- Lies across a patient table and locates a mask frame on it.
- Datum: the bar's middle, on the table's surface. The table is 530 mm wide.
- Two steel posts hang below at x = ±265 and drop into notches in the table's edges. Each has a spigot of 9 mm, 2 mm high, and an M6 screw from above.
- Two locating pins with 10 mm knurled shanks, 8 mm long, are pressed in from above at x = ±122. The mask frame sits on their heads.
- A clamp on each post pulls down with about 830 N, up to 14 mm inboard of the post's centre. It bears on the table's 45° bevel, up to 24 mm below the surface, so it also pushes the post outward with up to 830 N.
- The bar may show in X-ray images, so it should cast little shadow.
- Staff move it by hand and wipe it. Two per table make 40 a year.

A metal bar would shadow the images, so the strip is woven carbon-fibre laminate, which is stiff, doesn't mind wiping and bears the clamps. Phenolic laminate would take a press fit too, but is too weak for them.

The clamps decide the section. Each bends the strip at its post: the pull with 830 N × 14 mm = 11.6 N·m, and the outward push, taken to the strip's mid-height, with 830 N × (24 + 4) mm = 23.2 N·m. That is about 35 N·m at worst. A strip 25 wide and 8 thick has 25 × 8² / 6 = 267 mm³, but the seat, the screw hole and the broken edges leave about 177 mm³ at the post, so it sees up to 198 MPa. Being flat, it bends only along its plies, the way laminate is strong. Hooked ends in one piece would load the layers apart, which is why the posts are separate.

Phenolic laminate breaks at roughly 100 to 150 MPa, so a bar of it could crack at its posts. Woven carbon-fibre laminate of the same size bears over 400 MPa, twice what the clamps ask, and casts hardly more shadow.

The brief has the pins pressed in, but their knurls could split the carbon's layers. They are glued with epoxy instead, into holes of 10.2 mm that clear the 10.09 mm across the knurls. Each has π × 10 × 8 = 251 mm² of glue, which at only 5 MPa holds over 1200 N. Wet carbon corrodes aluminium and zinc, so the glue also goes under the heads of the aluminium pins, and the posts' M6 screws are to be stainless steel.

The bar is 552 mm long, 11 mm past each post's centre, with 6 mm corners. Hands run along its outer edges, which the cutter leaves sharp, so they are broken by 0.5 mm and sealed with resin against splinters. Underneath, 9 mm seats take the posts' spigots, so that the screws only clamp. They are 2.3 mm deep, and each post's shoulder meets the bar before its spigot bottoms.

It is milled from sheet. The holes are then drilled and reamed in a jig, because the pins' 244 mm distance has to match every mask frame. The jig also holds the pins in place while their glue sets.

CAD program (FreeCAD, mm):

```python
"""Index bar."""

import FreeCAD as App
import Part
from FreeCAD import Vector

CLEAR = {3: 3.4, 4: 4.5, 5: 5.5, 6: 6.6, 8: 9, 10: 11, 12: 13.5, 14: 15.5, 16: 17.5}
LEAD = 0.5  # lead-in of seats and spigots
EDGE_BREAK = 0.5  # on the outer edges, which hands run along
TABLE_W = 530
BAR_SIZE = (552, 25, 8)
BAR_PIN_X = 122
BAR_PIN_HOLE = 10.2  # the pins are glued in; their knurls are 10.09 across
POST_SPIGOT = (9, 2)


def drill(shape, spots, d, depth):
    """Cuts a round hole up from the underside at each spot."""
    for x, y in spots:
        shape = shape.cut(Part.makeCylinder(d / 2, depth, Vector(x, y, 0)))
    return shape


def seat(shape, spots, d, depth):
    """Cuts a round seat with a lead-in up from the underside at each spot."""
    for x, y in spots:
        lead_in = Part.makeCone(d / 2 + LEAD, d / 2, LEAD, Vector(x, y, 0))
        wall = Part.makeCylinder(d / 2, depth - LEAD, Vector(x, y, LEAD))
        shape = shape.cut(lead_in.fuse(wall))
    return shape


BAR_ENDS = [(-TABLE_W / 2, 0), (TABLE_W / 2, 0)]


def make_index_bar():
    """A flat strip of woven carbon-fibre laminate, so that the clamps bend it only along its plies."""
    length, width, height = BAR_SIZE
    bar = Part.makeBox(length, width, height, Vector(-length / 2, -width / 2, 0))
    bar = bar.makeFillet(6, [e for e in bar.Edges if abs(e.CenterOfMass.z - height / 2) < 1e-4])
    rims = [e for e in bar.Edges if abs(e.CenterOfMass.z) < 1e-4 or abs(e.CenterOfMass.z - height) < 1e-4]
    bar = bar.makeChamfer(EDGE_BREAK, rims)
    bar = seat(bar, BAR_ENDS, POST_SPIGOT[0], POST_SPIGOT[1] + 0.3)
    bar = drill(bar, BAR_ENDS, CLEAR[6], height)
    bar = drill(bar, [(-BAR_PIN_X, 0), (BAR_PIN_X, 0)], BAR_PIN_HOLE, height)
    return bar.removeSplitter()


result = make_index_bar()
Part.show(result)
```
